When one pole of a breaker trips, its latch must trip the latch in the next pole. This floating part passes through the walls between them. Datums are the plane where the two poles meet and the latches' common axis.

1. Each latch has an oblong slot at 11.1 mm radius, 3.35 mm along its path and 2.4 mm radially. One slot starts 3.7 mm below the plane and ends at 7.9; the other starts 10.1 mm above and ends at 14.3.
2. One latch must turn at least 6 degrees before it moves the other.
3. Each wall has a curved opening at the same radius, 2.8 mm wide, its centreline 36 degrees long. This part moves up to 18 degrees either way from its middle.
4. Hot gas must not pass the openings in any position. Round them, each wall has a recess 0.7 mm deep, 5.1 mm wide and at least 100 degrees long.
5. It insulates between phases at 400 V and drops in as the poles are stacked. 1,000,000 a year.

Two tasks meet here, passing on a movement and closing a hole, so I combine two pins with a curved shutter. It is moulded in PA6-GF30 V0: it must insulate and resist flame.

The shutter is 1.15 mm thick, which leaves 0.25 mm of play in the two recesses together. It is 4.8 mm wide against openings of 2.8. Its centreline spans 64 degrees, so with its round ends it still covers the 36 degree openings after moving 19 degrees either way.

The pins start at 2.2 mm in diameter and taper slightly for the mould. In slots 3.35 mm long they have a little over 3 degrees of play each way, together about 6.5 degrees between the latches, more than the 6 required.

Because the latches sit unevenly about the parting plane, the pins differ: one ends 5.6 mm below it, the other 12 mm above. Each enters its latch by 1.9 mm. Nothing fastens the part; the walls keep it in place.

The part in OpenSCAD (millimetres):

```openscad
// Coupler. Its shutter runs between two poles and keeps the arc's gas out of their slots; its pins reach into both latches.

$fn = 96;

PITCH = 18;
HALF = PITCH / 2;
DRAFT = 0.6;
LATCH_HUB = [1.1, 5.9];
LATCH_BOSS = 5.3;
COUPLER_R = 11.1;
COUPLER_D = 2.2;
SHUTTER_SPAN = 64;
SHUTTER_W = 4.8;
SHUTTER_T = 1.15;

eps = 0.01;

function polar(r, a) = [r * cos(a), r * sin(a)];

// Points from angle a0 up to, but without, a1.
function arc(centre, r, a0, a1, n = $fn / 2) =
    [for (i = [0 : n - 1]) centre + polar(r, a0 + (a1 - a0) * i / n)];

// Follows the coupler's path, evenly about the x axis.
module arc_slot(span, width) {
    a = span / 2;
    polygon(concat(
        arc([0, 0], COUPLER_R + width / 2, -a, a),
        arc(polar(COUPLER_R, a), width / 2, a, a + 180),
        arc([0, 0], COUPLER_R - width / 2, a, -a),
        arc(polar(COUPLER_R, -a), width / 2, 180 - a, 360 - a)
    ));
}

// A round pin from z0 to z1, narrowing by the draft; its root sinks into the shutter by eps.
module pin(radius, z0, z1) {
    length = abs(z1 - z0);
    translate([0, 0, z0])
        rotate([z1 < z0 ? 180 : 0, 0, 0])
            translate([0, 0, -eps])
                cylinder(h = length + eps,
                         r1 = radius + eps * tan(DRAFT),
                         r2 = radius - length * tan(DRAFT));
}

middle = (LATCH_HUB[0] + LATCH_BOSS) / 2;

union() {
    linear_extrude(height = SHUTTER_T, center = true)
        arc_slot(SHUTTER_SPAN, SHUTTER_W);
    for (side = [-1, 1])
        translate([COUPLER_R, 0, 0])
            pin(COUPLER_D / 2, side * SHUTTER_T / 2, middle + side * (HALF - 0.2));
}
```
